One wall of a robot's box-shaped lower arm, this piece takes up to 2,600 N m from a gearbox; 40 a year. From the drive axis and the gearbox-side face, with 0° up the arm and angles positive to the rear, the gearbox offers a 176 mm round end, nine M10 threads on a 134 mm circle in threes 16° apart about −141°, −21° and 99°, and a 12 mm pin at radius 47 and −141°, while a hub with a 40 mm pilot sits opposite. The elbow's 40 × 80 × 18 ball bearing and a 50 mm spacer tube behind it lie 585 mm up, 10 mm webs 543 mm long close front and rear from 37 mm up, and two steel stop dogs, 80 by 30 mm, sit on the gearbox face at radius 144 (93°) and 246 (6°), the first 10 to 40 mm below its radius line and the second 10 to 40 mm in front of its own, each taking 24 kN from a bumper in a crash, 17.5 mm off that face. The gearbox's grease passes through the wall to two fittings in the hub at radius 38 (121° and 146°), and an M8 × 1 taper plug shuts a third way at radius 58 (−81°). A 7 mm gauge pin from the frame sets the arm upright, through a hole 3 mm up and 150 mm to the rear.

The wall moves with the arm, so it is 20 mm 6061-T6 plate, routed on both faces. The outline tapers from 98 mm radius at the foot, 10 mm outside the gearbox's round end, to 64 mm at the elbow. Pockets 6 mm deep from each face leave an 8 mm floor inside a 20 mm rim, or 30 mm with the web. They stop short of the upper dog, which bolts to full thickness.

The lower dog lies outside the taper, so an ear 70 mm wide reaches 186 mm from the axis. In a crash its root sees about 170 MPa, an estimate to be tested; the edges of its holes may yield.

The webs lie in rebates with six M6 threads each, and three 8 mm dowels set the arm's width. A shoulder backs the elbow bearing, and behind it a 51 mm lip carries the spacer tube until the elbow's shaft is in; from then on the tube turns clear of it. Round recess, hub bore and bearing seat are finished in one set-up, so the axes stay parallel.

The model, in FreeCAD:

```python
"""Lower arm far side."""

import math
import FreeCAD as App
import Part
from FreeCAD import Vector

LOWER_L = 585
DOWEL_GRIP = 0.02  # dowels in holes reamed under size
SEAT_GRIP = 0.02  # N7 seats for outer rings
LEAD = 0.5  # lead-in chamfer
CORNER = 3.5  # least inside corner, and the gap that it leaves at a rebate's end
PITCH = {4: 0.7, 5: 0.8, 6: 1, 8: 1.25, 10: 1.5, 12: 1.75}
CLEAR = {4: 4.5, 5: 5.5, 6: 6.6, 8: 9, 10: 11, 12: 13.5}
DOWEL_D, DOWEL_L = 8, 20
STOP_DOWEL = (16, 32)
LINK_DOWEL_HOLE = 12.03
DOWEL_SEAT = round(DOWEL_D - DOWEL_GRIP, 2)
ZERO_PIN = 7
ARM_ZERO = (3, 150)
STOP_L = 80
STOP_W = 30
STOP_SCREWS = (-28, 28)
DOG_R = 144
BACK_DOG_R = 246
DOG_SETBACK = 10
FORWARD_DOG_ANGLE = 93
BACK_DOG_ANGLE = 6
EAR_W = 70
EAR_RIM = 2
EAR_R = 6
OUTPUT_D = 176
OUTPUT_PCD = 134
OUTPUT_SPREAD = 16
OUTPUT_PILOT = 2
PLUG_THREAD = (8, 1)
CLOCK_R = 47
B6208 = (40, 80, 18, 53)
SIDE_T = 20
FOOT_R = 98
TOP_R = 64
RIM_W, POCKET_T, POCKET_ENDS, POCKET_R, POCKET_BLEND = 30, 6, (103, 60), 9, 2.3
WEB_T, WEB_FROM, WEB_L, WEB_SCREWS = 10, 32, 543, (46, 80, 243, 277, 440, 474)
FRONT_DOWELS = (457,)
REAR_DOWELS = (63, 457)
GROUP_ANGLE = -141  # first group of carrier screws, from the lower arm's middle line
HUB_PILOT_D = 40
NIPPLE_R = 38
NIPPLE_ANGLES = (-98, -73)
HUB_PLUG_R = 58
HUB_PLUG_ANGLE = 60
TUBE_D = 50
X, Y, Z = Vector(1, 0, 0), Vector(0, 1, 0), Vector(0, 0, 1)


def polar(r, angle, centre=(0, 0)):
    return (centre[0] + r * math.cos(math.radians(angle)), centre[1] + r * math.sin(math.radians(angle)))


def belt(*wheels):
    """The face inside a belt laid anticlockwise round wheels (x, y, r): r is negative in a hollow, and 0 at a sharp corner."""

    def rim(wheel, heading):
        x, y, r = wheel
        return Vector(x + r * math.sin(heading), y - r * math.cos(heading), 0)

    runs = []
    for a, b in zip(wheels, wheels[1:] + wheels[:1]):
        dx, dy = b[0] - a[0], b[1] - a[1]
        heading = math.atan2(dy, dx) - math.asin(round((b[2] - a[2]) / math.hypot(dx, dy), 12))
        runs.append((rim(a, heading), rim(b, heading), heading, b))
    edges = []
    for (start, end, heading, wheel), following in zip(runs, runs[1:] + runs[:1]):
        if (end - start).Length > 1e-4:
            edges.append(Part.LineSegment(start, end).toShape())
        if wheel[2]:
            turn = (following[2] - heading) % (2 * math.pi)
            if wheel[2] < 0:
                turn -= 2 * math.pi
            edges.append(Part.Arc(end, rim(wheel, heading + turn / 2), following[0]).toShape())
    return Part.Face(Part.Wire(edges))


def on_top(z, points=((0, 0),)):
    return [App.Placement(Vector(x, y, z), App.Rotation()) for x, y in points]


def beneath(z, points=((0, 0),)):
    return [App.Placement(Vector(x, y, z), App.Rotation(X, 180)) for x, y in points]


def hole(part, places, *steps, lead=0):
    """A stepped hole at each place: (diameter, depth) for each step, widest first, with a chamfer at its mouth."""
    tools = [Part.makeCylinder(d / 2, depth, Vector(0, 0, -depth)) for d, depth in steps]
    if lead:
        tools.append(Part.makeCone(steps[0][0] / 2, steps[0][0] / 2 + lead, lead, Vector(0, 0, -lead)))
    for tool in tools:
        part = part.cut([tool.transformed(place.toMatrix()) for place in places])
    return part


def tapped(part, places, size, depth):
    """A blind thread; the tap drill goes three pitches deeper."""
    return hole(part, places, (size, depth), (round(size - PITCH[size] + 0.01, 1), depth + 3 * PITCH[size]))


def seat_d(bearing):
    return round(bearing[1] - SEAT_GRIP, 2)


def carrier_screws(first=0):
    return [polar(OUTPUT_PCD / 2, first + group + step) for group in (0, 120, 240) for step in (-OUTPUT_SPREAD, 0, OUTPUT_SPREAD)]


def stop_holes(part, place, through, w=STOP_W):
    """Holes for two screws and a dowel in the plate under a stop block."""
    part = hole(part, [place * App.Placement(Vector(x, w / 2, 0), App.Rotation()) for x in STOP_SCREWS], (12, through))
    return hole(part, [place * App.Placement(Vector(0, w / 2, 0), App.Rotation())], (STOP_DOWEL[0], through))


TAPER = math.degrees(math.asin((FOOT_R - TOP_R) / LOWER_L))  # of each edge of the lower arm


def dog(r, angle, way):
    """A stop block's place on its link, which runs anticlockwise (1) or clockwise (-1) into the bumper."""
    return App.Placement(Vector(), App.Rotation(Z, angle)) * App.Placement(Vector(r, -way * DOG_SETBACK, 0), App.Rotation(Z, 90 + 90 * way))


HANGING = App.Placement(Vector(), App.Rotation(Y, 180))  # a block under its plate
FORWARD_DOG, BACK_DOG = dog(DOG_R, FORWARD_DOG_ANGLE, -1), dog(BACK_DOG_R, BACK_DOG_ANGLE, 1)
ARM_DOGS = [FORWARD_DOG * HANGING, BACK_DOG * HANGING]


def web_seat(hand, z=0):
    """The floor of a side plate's rebate: X up the arm from the web's lower end, Z out of the front (-1) or rear (1) edge."""
    out, along = Vector(*polar(1, hand * (90 - TAPER)), 0), Vector(*polar(1, -hand * TAPER), 0)
    origin = out * (FOOT_R - WEB_T) + along * WEB_FROM + Vector(0, 0, z)
    return App.Placement(origin, App.Rotation(along, out.cross(along), out, "ZXY"))


def pocket_bays(land):
    """The outlines of the pockets on each side of the land, with round corners."""
    inset = FOOT_R - RIM_W - POCKET_R  # from the hub's centre to the line of the corners' centres
    foot_r, top_r = (r + POCKET_R for r in POCKET_ENDS)
    foot = polar(foot_r, 90 - TAPER - math.degrees(math.acos(inset / foot_r)))
    top = polar(top_r, 90 - TAPER + math.degrees(math.acos((TOP_R - RIM_W - POCKET_R) / top_r)), (LOWER_L, 0))
    corners = []
    for x in (land - STOP_L / 2 - 2 * POCKET_R, land + STOP_L / 2 + 2 * POCKET_R):
        corners.append((x, (inset - x * math.sin(math.radians(TAPER))) / math.cos(math.radians(TAPER))))
    (x0, y0), (x1, y1) = corners
    return [
        belt((foot[0], -foot[1], POCKET_R), (x0, -y0, POCKET_R), (x0, y0, POCKET_R), (foot[0], foot[1], POCKET_R), (0, 0, -POCKET_ENDS[0])),
        belt((x1, -y1, POCKET_R), (top[0], -top[1], POCKET_R), (LOWER_L, 0, -POCKET_ENDS[1]), (top[0], top[1], POCKET_R), (x1, y1, POCKET_R)),
    ]


def lower_side(land):
    """land: where along the arm its pockets are bridged for a stop block."""
    part = belt((0, 0, FOOT_R), (LOWER_L, 0, TOP_R)).extrude(Vector(0, 0, SIDE_T))
    for hand, dowelled in ((-1, FRONT_DOWELS), (1, REAR_DOWELS)):
        seat = web_seat(hand, SIDE_T / 2)
        rebate = belt((0, CORNER, CORNER), (WEB_L, CORNER, CORNER), (WEB_L + CORNER, 2 * WEB_T, 0), (-CORNER, 2 * WEB_T, 0))
        rebate = rebate.extrude(Vector(0, 0, 2 * SIDE_T)).translated(Vector(0, 0, -SIDE_T))
        part = part.cut(rebate.transformed((seat * App.Placement(Vector(), App.Rotation(X, 90))).toMatrix()))
        part = tapped(part, [seat * App.Placement(Vector(s, 0, 0), App.Rotation()) for s in WEB_SCREWS], 6, 14)
        part = hole(part, [seat * App.Placement(Vector(s, 0, 0), App.Rotation()) for s in dowelled], (DOWEL_SEAT, DOWEL_L / 2 + 3))
    for bay in pocket_bays(land):
        for z in (0, SIDE_T - POCKET_T):
            part = part.cut(bay.extrude(Vector(0, 0, POCKET_T)).translated(Vector(0, 0, z)))
    part = part.removeSplitter()
    floors = [e for e in part.Edges if min(abs(e.CenterOfMass.z - z) for z in (POCKET_T, SIDE_T - POCKET_T)) < 1e-3]
    return part.makeFillet(POCKET_BLEND, floors)


HUB_PLUG = on_top(SIDE_T, [polar(HUB_PLUG_R, GROUP_ANGLE + HUB_PLUG_ANGLE)])

tip, back = DOG_R + STOP_L / 2 + EAR_RIM, DOG_SETBACK + STOP_W + EAR_RIM
side = lower_side(BACK_DOG_R)

# ear for the forward dog
low, high = back - EAR_W + EAR_R, back - EAR_R
ear = belt((EAR_R, low, EAR_R), (tip - EAR_R, low, EAR_R), (tip - EAR_R, high, EAR_R), (EAR_R, high, EAR_R))
ear = ear.extrude(Vector(0, 0, SIDE_T)).rotated(Vector(), Z, FORWARD_DOG_ANGLE)
side = side.fuse(ear).removeSplitter()

# the two upright edges where the ear leaves the arm
roots = []
for e in side.Edges:
    c = e.CenterOfMass
    upright = abs(e.Vertexes[0].Z - e.Vertexes[-1].Z) > SIDE_T - 1e-3
    if upright and c.y > FOOT_R / 2 and c.x < WEB_FROM - CORNER and math.hypot(c.x, c.y) < tip - 2 * EAR_R:
        roots.append(e)
side = side.makeFillet(EAR_R, roots)

side = hole(side, beneath(0, [(LOWER_L, 0)]), (seat_d(B6208), B6208[2]), (B6208[1] - 6, B6208[2] + 0.4), (TUBE_D + 1, SIDE_T), lead=LEAD)  # behind the shoulder, a lip for the tube
side = hole(side, beneath(0), (OUTPUT_D, OUTPUT_PILOT), lead=LEAD)
side = hole(side, on_top(SIDE_T), (HUB_PILOT_D, SIDE_T), lead=LEAD)
side = hole(side, on_top(SIDE_T, carrier_screws(GROUP_ANGLE)), (CLEAR[10], SIDE_T))
side = hole(side, on_top(SIDE_T, [polar(CLOCK_R, GROUP_ANGLE)]), (LINK_DOWEL_HOLE, SIDE_T))
side = hole(side, on_top(SIDE_T, [polar(NIPPLE_R, GROUP_ANGLE + angle) for angle in NIPPLE_ANGLES]), (CLEAR[5], SIDE_T))
side = hole(side, HUB_PLUG, (PLUG_THREAD[0], SIDE_T))
side = hole(side, on_top(SIDE_T, [ARM_ZERO]), (ZERO_PIN, SIDE_T))
for place in ARM_DOGS:
    side = stop_holes(side, place, through=SIDE_T)

result = side.removeSplitter()
Part.show(result)
```
